- Top end of a robot's mast, to which the camera head is bolted and from which it can be taken off.
- Below: a square aluminium tube, 125 outside, 4 wall, 15 corner radius. The joint is permanent.
- Above: the head's flange, 152 square, with clearance holes for M6 at (±64, ±64) from the mast's axis.
- Under that flange hang screw heads 8.5 across on a circle of 92, and a cable plug in the middle. All must drop into the mast.
- Load: 250 N sideways, 145 above this joint, and a head of 9 kg.
- Stands in rain; 200 a year.

The joint sees 250 N × 145 mm = 36 N m. Over screws 128 mm apart that is about 140 N each, so strength is easy and access decides the shape.

A plate of 6061-T6 is welded on the tube, the same family of metal. It is 150 mm square, 1 mm inside the flange on each side. The M6 threads at ±64 fall outside the tube's rounded corners, so they run right through, and the screw ends come out beside the mast.

In the middle is a round hole of 106. The hanging screw heads reach out to 100.5, so they pass with the plug, and 9.5 mm of plate still lies inside the tube's outer face at the narrowest place. At 10 mm thick the threads have ten turns, which suits aluminium that is unscrewed for service. Laser cutting, tapping and tumbling are all it needs before welding.

The model, in build123d:

```python
"""Mast crown."""

from build123d import *

SIDES = (-1, 1)
HANGING = (Align.CENTER, Align.CENTER, Align.MAX)
PITCH = {2: 0.4, 3: 0.5, 4: 0.7, 5: 0.8, 6: 1, 8: 1.25, 12: 1, 16: 1.5, 25: 1.5}  # ISO metric: coarse for screws, fine from M12 for sockets
CORE = {2: 1.6, 3: 2.5, 4: 3.3, 5: 4.2, 6: 5, 8: 6.8, 12: 11, 16: 14.5, 25: 23.5}  # tap drills


def grid(x, y):
    return [(sx * x, sy * y) for sy in SIDES for sx in SIDES]


def drill(places, diameter, depth):
    """Holes that run down each place's z axis."""
    with Locations(*places):
        Cylinder(diameter / 2, depth, align=HANGING, mode=Mode.SUBTRACT)


def tap(places, size, depth, blind=False):
    """Threads at their major diameter; under a blind one the tap drill runs on for three pitches."""
    drill(places, size, depth)
    if blind:
        drill(places, CORE[size], depth + 3 * PITCH[size])


def level(points, z):
    return [(x, y, z) for x, y in points]


FLANGE_W = 152
FLANGE_R = 12
FLANGE_SCREWS = grid(64, 64)
CROWN_T = 10
NECK_D = 106

with BuildPart() as crown:
    with BuildSketch():
        RectangleRounded(FLANGE_W - 2, FLANGE_W - 2, FLANGE_R)
        Circle(NECK_D / 2, mode=Mode.SUBTRACT)
    extrude(amount=CROWN_T)
    tap(level(FLANGE_SCREWS, CROWN_T), 6, CROWN_T)

result = crown.part
```
